Four of these, 240 a year, protect the ends of a 37.5 kg portable machine and give the hands something soft to hold; the lower two are its feet. Each surrounds an aluminium handle at one end of the box; from the box's centre line and its outer face, the box ends at x ±107, y 215. The handle is 6 mm thick beyond the box, from 2.5 mm below the face to 3.5 mm above, and 7.5 mm thick at its two legs, which lie on the face; it reaches x ±112 and y 270, with a 126 × 32 mm hand opening centred at y 237. A heat sink stands 3.5 mm high on the face between the legs; its edge runs along y 185.5 out to x ±71.5, then to x ±87.5, y 140 and x ±107, y 146, and the bumper must clear it. Two M5 cap screws hold the handle at x ±101.5, y 171, and must stay reachable. One handle may carry 370 N, and the machine is dropped on gratings and hosed down.

A bumper that is screwed or glued on could work loose from the handle, so the rubber is pressed and cured round it. In the hand opening the handle's 6 mm edge lies bare, flush with the rubber, which therefore can't lock round it there: the handle needs a bonding agent for EPDM wherever rubber lies on it, before it goes into the mould. EPDM stands water and weather.

At the grip the whole section is 24 mm thick, with 10 mm of rubber above the handle and 8 mm below. Over a hand's width of 90 mm and the 21 mm of the bar's underside, 370 N press with about 0.2 MPa. The body is 240 mm wide and wraps round the box's corners with about 13 mm of rubber, so a fall on a corner lands on it first.

The handle's legs lie bare on the box. The screws therefore clamp metal on metal and don't relax. Their heads sit in 10 mm holes, 1 mm below the surface, and stay off the ground when the machine stands. The mould parts at the handle's upper face, where the lower half steps in by 0.4 mm. Top edges have 5 mm chamfers.

The part in build123d (millimetres):

```python
"""Bumper."""

from functools import cache
from build123d import *

HEIGHT, LENGTH = 277, 554
MID = HEIGHT / 2  # half the machine's height, over its bumpers
BOTH = (1, -1)  # the two sides, +x and -x
CLEAR = {2: 2.4, 3: 3.4, 4: 4.5, 5: 5.5, 6: 6.6, 8: 9}
BOX_X, BOX_Y, BOX_Z = 107, 215, 125  # half sizes
EDGE_BREAK = 1.5
BUMPER_SCREW_X, BUMPER_SCREW_Y = 101.5, 171
BUMPER_TOP, BUMPER_GRIP, BUMPER_SKIRT, BUMPER_EDGE, BUMPER_SEAM, BUMPER_BLEND = MID - BOX_Z, -10.5, -21.5, 5, 0.4, 1.5
BUMPER_PLAN = [(72, 186, 8), (88, 141, 6), (120, 151, 8), (120, 223, 0), (115, 228, 0), (92, 228, 6), (83, LENGTH / 2, 26)]
BUMPER_SIDE = [(130, BUMPER_GRIP, 0), (198, BUMPER_GRIP, 5), (200, BUMPER_SKIRT, 3), (224, BUMPER_SKIRT, 4), (243, BUMPER_GRIP, 10), (290, BUMPER_GRIP, 0)]
HAND_W, HAND_L, HAND_Y, HAND_R = 126, 32, 237, 11
CORE_T, CORE_SEAT = 6, 3.5
CORE_LEG, CORE_LEG_X = 7.5, 60  # the legs that carry the whole weight to the screws
CORE_PLAN = [(75, 189, 8), (91, 147, 3), (112, 154, 4), (112, 222, 4), (86, 222, 6), (77, 270, 20)]
PZ = (0, 0, 1)


def on(z, spots):
    return [(x, y, z) for x, y in spots]


def halves(corners):
    """A whole outline from its half on the +x side."""
    return corners + [(-x, y, r) for x, y, r in reversed(corners) if x]


def outline(corners):
    """A polygon of x, y and corner radius."""
    area = sum(a[0] * b[1] - a[1] * b[0] for a, b in zip(corners, corners[1:] + corners[:1]))
    with BuildSketch() as plan:
        Polygon(*[corner[:2] for corner in (corners if area > 0 else corners[::-1])], align=None)
        for x, y, *radius in corners:
            if radius and radius[0]:
                fillet(plan.vertices().sort_by_distance((x, y, 0))[0], radius[0])
    return plan.sketch


def patch(x0, x1, y0, y1, radius=0):
    return outline([(x0, y0, radius), (x1, y0, radius), (x1, y1, radius), (x0, y1, radius)])


def layer(sketch, z0, z1, mode=Mode.ADD, plane=Plane.XY):
    """Extrudes a sketch from one height to another."""
    extrude(plane * Pos(0, 0, z0) * sketch, amount=z1 - z0, dir=plane.z_dir, mode=mode)


def section(points):
    """Half the section of a round piece, from points of diameter and z."""
    return Plane.XZ * outline([(d / 2, z) for d, z in points])


@cache
def form(*points):
    """The room of a hole whose mouth is at z = 0, from points of diameter and depth."""
    with BuildPart() as room:
        revolve(section([(0, 0), *[(d, -depth) for d, depth in points], *([(0, -points[-1][1])] if points[-1][0] else [])]), Axis.Z)
    return room.part


def plain(d, depth):
    return form((d, 0), (d, depth))


def at(spot, out=PZ):
    return Plane(origin=spot, z_dir=out).location


def holes(room, spots, out=PZ):
    """Cuts a hole form at each spot of a face that looks along out."""
    with Locations(*[at(spot, out) for spot in spots]):
        add(room, mode=Mode.SUBTRACT)


def hand_slot(grow=0):
    return patch(-HAND_W / 2 - grow, HAND_W / 2 + grow, HAND_Y - HAND_L / 2 - grow, HAND_Y + HAND_L / 2 + grow, HAND_R + grow)


BUMPER_SCREWS = [(side * BUMPER_SCREW_X, BUMPER_SCREW_Y) for side in BOTH]


@cache
def make_handle_core():
    with BuildPart() as core:
        layer(outline(halves(CORE_PLAN)), CORE_SEAT - CORE_T, CORE_LEG)
        layer(outline(halves([(CORE_LEG_X, 0, 0), (CORE_LEG_X, BOX_Y, 8), (LENGTH, BOX_Y, 0), (LENGTH, LENGTH, 0)])), CORE_SEAT, CORE_LEG, Mode.SUBTRACT)
        layer(patch(-BOX_X - 20, BOX_X + 20, 0, BOX_Y + 0.5), CORE_SEAT - CORE_T, 0, Mode.SUBTRACT)
        layer(hand_slot(), CORE_SEAT - CORE_T, CORE_SEAT, Mode.SUBTRACT)
        holes(plain(CLEAR[5], CORE_LEG), on(CORE_LEG, BUMPER_SCREWS))
    return core.part


@cache
def bumper_body():
    """Bumper and core as one."""
    box = outline(halves([(BOX_X, 0, 0), (BOX_X, BOX_Y - EDGE_BREAK, 0), (BOX_X - EDGE_BREAK, BOX_Y, 0)]))
    under = outline([*BUMPER_SIDE, (BUMPER_SIDE[-1][0], BUMPER_SKIRT - 5), (BUMPER_SIDE[0][0], BUMPER_SKIRT - 5)])
    with BuildSketch() as lower:  # steps in at the mould's seam
        add(outline(halves(BUMPER_PLAN)))
        offset(amount=-BUMPER_SEAM)
    with BuildPart() as body:
        layer(lower.sketch, BUMPER_SKIRT - 1, CORE_SEAT)
        layer(under, -BOX_X - 20, BOX_X + 20, Mode.SUBTRACT, Plane.YZ)
        underside = [edge for face in body.faces() if face.normal_at().Z < -0.01 for edge in face.edges()]
        fillet([edge for edge in underside if underside.count(edge) == 1], BUMPER_BLEND)
        layer(outline(halves(BUMPER_PLAN)), CORE_SEAT, BUMPER_TOP)
        layer(hand_slot(), BUMPER_SKIRT - 1, BUMPER_TOP, Mode.SUBTRACT)
        chamfer(body.faces().sort_by(Axis.Z)[-1].edges(), BUMPER_EDGE)
        loft([Pos(0, 0, BUMPER_GRIP + 3) * hand_slot(), Pos(0, 0, BUMPER_SKIRT - 1) * hand_slot(4)], ruled=True, mode=Mode.SUBTRACT)
        layer(box, BUMPER_SKIRT - 1, 0, Mode.SUBTRACT)
        holes(plain(10, BUMPER_TOP - CORE_LEG), on(BUMPER_TOP, BUMPER_SCREWS))
    return body.part


with BuildPart() as bumper:
    add(bumper_body())
    add(make_handle_core(), mode=Mode.SUBTRACT)
    holes(plain(CLEAR[5], CORE_LEG), on(CORE_LEG, BUMPER_SCREWS))

result = bumper.part
```
